The lower leg of our walking trainer telescopes. We need the outer member, which is used in pairs 28 mm apart.

Its upper end is bonded 28 mm deep in a 20.05 mm socket of the knee's link head, where an M5 screw crosses it 14 mm from the socket's mouth. Its lower end is bonded 28 mm deep in a 20.1 mm socket of a clamp block. The two mouths face each other 118 mm apart. A 16 mm rod slides inside, with a 16.8 mm stop head on its end that must run freely. The knee drive pushes or pulls on the clamp block with 600 N, parallel to the pair and 54 mm ahead of its middle. The leg swings, so mass counts. Make 40 a year.

Two sockets of 28 mm and the 118 mm between them make the tube 174 mm long. The sockets set the outside at 20 mm. The stop head limits the wall: 1.5 mm leaves a 17 mm bore, 0.2 mm larger than the head.

The drive's offset pull is 600 × 0.054 = 32 N m. Across 28 mm it loads one tube with about 1,160 N, plus half of the 600 N, so 1,460 N. At the cross hole some 72 mm² remain, which makes 20 MPa. Strength isn't the limit, so aluminium serves and keeps the swinging leg light. I take drawn 7075 tube.

It is sawn to length and drilled once, 5.1 mm across, 14 mm from one end. The other end is only bonded and stays plain.

Drawn tube can be 0.1 mm off in its wall, which alone would use up the stop head's 0.2 mm, and its outside has only 0.05 mm to spare in the upper socket. So each tube is gauged before it is bonded: a 16.9 mm plug must slide right through it, and its upper end must enter a 20.05 mm ring. One that fails is not used.

The model, in OpenSCAD:

```openscad
// Shank tube. z = 0 is its upper end, which has the screw's hole; z runs down the leg.

$fn = 96;

SHANK = 350;
ROD_GRIP = 28;
ROD_SCREW_AT = 14;
LINK_TUBE_D = 20;
LINK_TUBE_WALL = 1.5;
CAP_HEIGHT = 42;
HEAD_Z = [56, 96];
ANKLE_BLOCK_Z = [32, 66];
SCREW_HOLE_D = 5.1;
eps = 0.01;

SHANK_TUBE = SHANK - HEAD_Z[1] + ROD_GRIP - ANKLE_BLOCK_Z[1] - CAP_HEIGHT;

module tube(length, d, wall) {
    difference() {
        cylinder(d = d, h = length);
        translate([0, 0, -eps])
            cylinder(d = d - 2 * wall, h = length + 2 * eps);
    }
}

module rod_hole(d) {
    translate([0, 0, ROD_GRIP - ROD_SCREW_AT])
        rotate([0, 90, 0])
            cylinder(d = SCREW_HOLE_D, h = d + 2 * eps, center = true);
}

difference() {
    tube(SHANK_TUBE, LINK_TUBE_D, LINK_TUBE_WALL);
    rod_hole(LINK_TUBE_D);
}
```
